A small camera at the nose of a drone hangs between two upright side pieces. Design the side piece; the same part serves left and right.

Datum: the camera's pivot, x aft, z up, mm.

- The camera is 19 mm wide. It has an M2 thread at the pivot and another 5 mm behind it, in each side.
- Tilt is set by hand from level to at least 40° up and must then hold.
- The lens is 14 mm in diameter, with its front edge rounded to 0.5 mm, reaches 26 mm ahead of the pivot and needs guarding when level.
- A plate lies below, its top face at z = -16.5, and one above, its underside at z = 14. Both are 2.5 mm thick.
- Each plate has a slot 5.06 mm long and 2.26 mm wide, centred at x = 0.5.
- Columns 5 mm in diameter stand 6 mm ahead of the pivot, 1 mm outside the side piece.
- 4,000 a year.

The slots suit a 2 mm sheet, so I rout the cheek from phenolic laminate of that thickness. A 5 mm tab at top and bottom enters the plates. The shoulders beside the tabs are 30.58 mm apart against the plates' 30.5, so the plates clamp them. Round reliefs at the tabs' corners let the shoulders seat.

A 2.2 mm hole takes the pivot screw. The second screw runs in a curved slot of 5 mm radius that spans 45°, and tightening it holds the tilt by friction.

The nose reaches 29.7 mm ahead of the pivot, 3.7 mm past the level lens. But the edges slope back from it: with the outline's upper front corner at x = -13 and the lower one at x = -20, the lens's rim would stand 0.5 mm outside the upper edge and 0.7 mm outside the lower one, open to a slanting blow. So the corners lie further forward, at x = -17 and x = -22, and the rim is 0.2 mm inside both edges. From about 18° of tilt the middle of the lens is above the cheek and no longer guarded. Five windows lighten the sheet and leave a truss between the plates, with inside corners of 1.2 mm radius for the cutter.

The part in build123d (millimetres):

```python
"""Camera cheek. Lies flat, with the camera's pivot as its origin: x is aft, and y is the brief's z (up)."""

import math
from build123d import *

PLATE_T, ARM_T, CHEEK_T = 2.5, 5, 2
COLUMN_L = 23
FRONT_COLUMN_L = COLUMN_L + PLATE_T + ARM_T
BOTTOM_Z = 3  # the lower plate's underside above the ground: the drone stands on its screws' heads
ARM_Z = BOTTOM_Z + PLATE_T
MIDDLE_Z = ARM_Z + ARM_T
DECK_Z = MIDDLE_Z + PLATE_T
TOP_Z = DECK_Z + COLUMN_L
M2_HOLE = 2.2
CORNER_R = 1.2  # of the windows' corners and the tabs' reliefs
TAB_X = -88.5
TAB_L = 5
NIP = 0.04  # at each end the shoulders stand proud of the columns by this: the plates clamp them
CAMERA_AT = (-89, 22)
CAMERA_RANGE, CAMERA_LOCK = 45, 5  # the second screw runs in a curved slot behind the pivot


def bends(corners, closed):
    """For corners (point, radius): where each one's arc starts, its middle and its end."""
    out = []
    for k, (p, r) in enumerate(corners):
        if not r or not closed and k in (0, len(corners) - 1):
            out.append((p,))
            continue
        a, b = ((corners[(k + step) % len(corners)][0] - p).normalized() for step in (-1, 1))
        half = math.radians(a.get_angle(b)) / 2
        run = r / math.tan(half)
        out.append((p + a * run, p + (a + b).normalized() * (r / math.sin(half) - r), p + b * run))
    return out


def outline(corners, r=0.0, plane=Plane.XY):
    """A face through corners (x, y) or (x, y, radius); those without a radius take r."""
    turns = bends([(Vector(c[0], c[1]), c[2] if len(c) > 2 else r) for c in corners], True)
    edges = []
    for turn, after in zip(turns, turns[1:] + turns[:1]):
        if len(turn) == 3:
            edges.append(Edge.make_three_point_arc(*turn))
        edges.append(Edge.make_line(turn[-1], after[0]))
    face = Face(Wire(edges))
    return plane * (face if face.normal_at().Z > 0 else -face)


low, high, tab = ARM_Z - NIP - CAMERA_AT[1], TOP_Z + NIP - CAMERA_AT[1], TAB_X - CAMERA_AT[0]
windows = [
    [(-24, -0.5), (-8, -0.5), (-17.5, -13)],
    [(-14, -12.8), (-4, -12.8), (-5.5, -2)],
    [(-0.5, -13), (9.5, -13), (0.5, -4.5)],
    [(-23, 3.5), (-6, 3.5), (-12, 11)],
    [(-8.5, 11), (3.5, 11), (-1, 3.5)],
]
with BuildPart() as cheek:
    with BuildSketch():
        # the front corners lie far enough forward for the edges to cover the level lens's rim
        add(outline([(-30.5, 3.5, 3.5), (-17, high, 5), (6.5, high, 0.5), (13.5, low + 2.5, 2), (13.5, low, 0.5), (-22, low, 4)]))
        with Locations((tab, (low + high) / 2)):
            Rectangle(TAB_L, FRONT_COLUMN_L + 2 * PLATE_T)
        with Locations(*[(tab + side * (TAB_L / 2 + CORNER_R), y) for side in (-1, 1) for y in (low, high)]):
            Circle(CORNER_R, mode=Mode.SUBTRACT)  # reliefs that let the shoulders seat
        SlotArc(Edge.make_circle(CAMERA_LOCK, start_angle=-CAMERA_RANGE, end_angle=0), M2_HOLE, mode=Mode.SUBTRACT)
    extrude(amount=CHEEK_T)
    extrude([outline(window, CORNER_R) for window in windows], CHEEK_T, mode=Mode.SUBTRACT)
    Hole(M2_HOLE / 2)

result = cheek.part
```
